This part passes 100 N m from a gear's output hub to the flange of a swinging cradle; along their common axis, with 0 on the hub's front face and the cradle on the positive side, the hub offers an 80 mm spigot 3.5 mm high, eight M6 threads on 56 mm and, midway between two of them, a 6 mm dowel on the same circle. The cradle's flange, 156 mm across and 12 mm thick with a 70 mm opening, must end flush with the part's front at +17, and is held by ten M5 screws on 132 mm, five at each side, 22.5 degrees apart, put in from the cradle's side. A fixed housing has its front at +2 and a 144 mm bore in which a fixed face lies at -4; coolant and chips fly about, and 300 a year are made.

Everything here is round and must run true, so I turn it from tempered 42CrMo4 and grind the hub seat.

A recess of 80 mm, 3 mm deep, centres it on the hub, and the dowel fixes its angle. The floor between the two recesses is 5 mm thick under the M6 heads, which stand inside the flange's opening. At 7.5 kN each and a friction of 0.15, eight screws on 56 mm hold 8 × 7500 × 0.15 × 0.028 = 252 N m, two and a half times the load.

Further out the floor is 8 mm thick and threaded through for M5; steel makes that short thread strong enough. The flange drops into a 156 mm recess, 12 mm deep.

The rim is 160 mm across and passes the housing's front with 0.5 mm of gap. A 143 mm boss behind it turns inside the housing's bore, so chips meet a narrow, stepped gap.

The model, in CadQuery:

```python
"""Tilt ring. z runs toward the cradle; the hub's front face, the brief's 0, lies at z = 15."""

from math import cos, dist, radians, sin
import cadquery as cq

GAP = 0.5  # between a turning and a standing face
CLEAR = {3: 3.4, 4: 4.5, 5: 5.5, 6: 6.6, 25: 25.5}
DOWEL_D = 6
XR_D = 80
CASE_D = 144
HUB_FRONT = 15
HUB_PCD = 56
UNDERSIDE = 12
HUB_SCREWS = 8
HUB_START = 22.5
FLANGE_D = 156
FLANGE_T = 12
FLANGE_PCD = 132
FLANGE_ANGLES = [side + 22.5 * k for side in (0, 180) for k in range(-2, 3)]  # at two sides, where a key passes the cradle
RING_D, RING_W, RING_FLOOR = 160, 14.5, 20
RING_FRONT = RING_FLOOR + FLANGE_T


def section(corners):
    """The half section of a turned piece, from corners (diameter, z) or (diameter, z, chamfer)."""
    plain, points = [(c[0] / 2, c[1]) for c in corners], []
    for k, (corner, p) in enumerate(zip(corners, plain)):
        if len(corner) == 2:
            points.append(p)
        else:
            for q in plain[k - 1], plain[(k + 1) % len(plain)]:
                points.append(tuple(a + (b - a) * corner[2] / dist(p, q) for a, b in zip(p, q)))
    return points


def circle(pcd, angles):
    """Places on a bolt circle, at the given angles."""
    return [(pcd / 2 * cos(radians(a)), pcd / 2 * sin(radians(a))) for a in angles]


SOCKET = [(XR_D, UNDERSIDE, 0.5), (XR_D, HUB_FRONT), (0, HUB_FRONT)]  # takes the hub's spigot
RING = [(FLANGE_D, RING_FRONT, 0.4), (RING_D, RING_FRONT, 0.6), (RING_D, RING_FRONT - RING_W, 0.6), (CASE_D - 2 * GAP, RING_FRONT - RING_W),
        (CASE_D - 2 * GAP, UNDERSIDE, 0.5), *SOCKET, (0, RING_FLOOR), (FLANGE_D, RING_FLOOR)]

ring = (
    cq.Workplane("XZ")
    .polyline(section(RING))
    .close()
    .revolve(360, (0, 0, 0), (0, 1, 0))
    .copyWorkplane(cq.Workplane("XY", origin=(0, 0, RING_FRONT)))
    .polarArray(HUB_PCD / 2, HUB_START, 360, HUB_SCREWS)
    .hole(CLEAR[6])
    .pushPoints([(HUB_PCD / 2, 0)])
    .hole(DOWEL_D)
    .pushPoints(circle(FLANGE_PCD, FLANGE_ANGLES))
    .hole(5)  # M5
)

result = ring
```
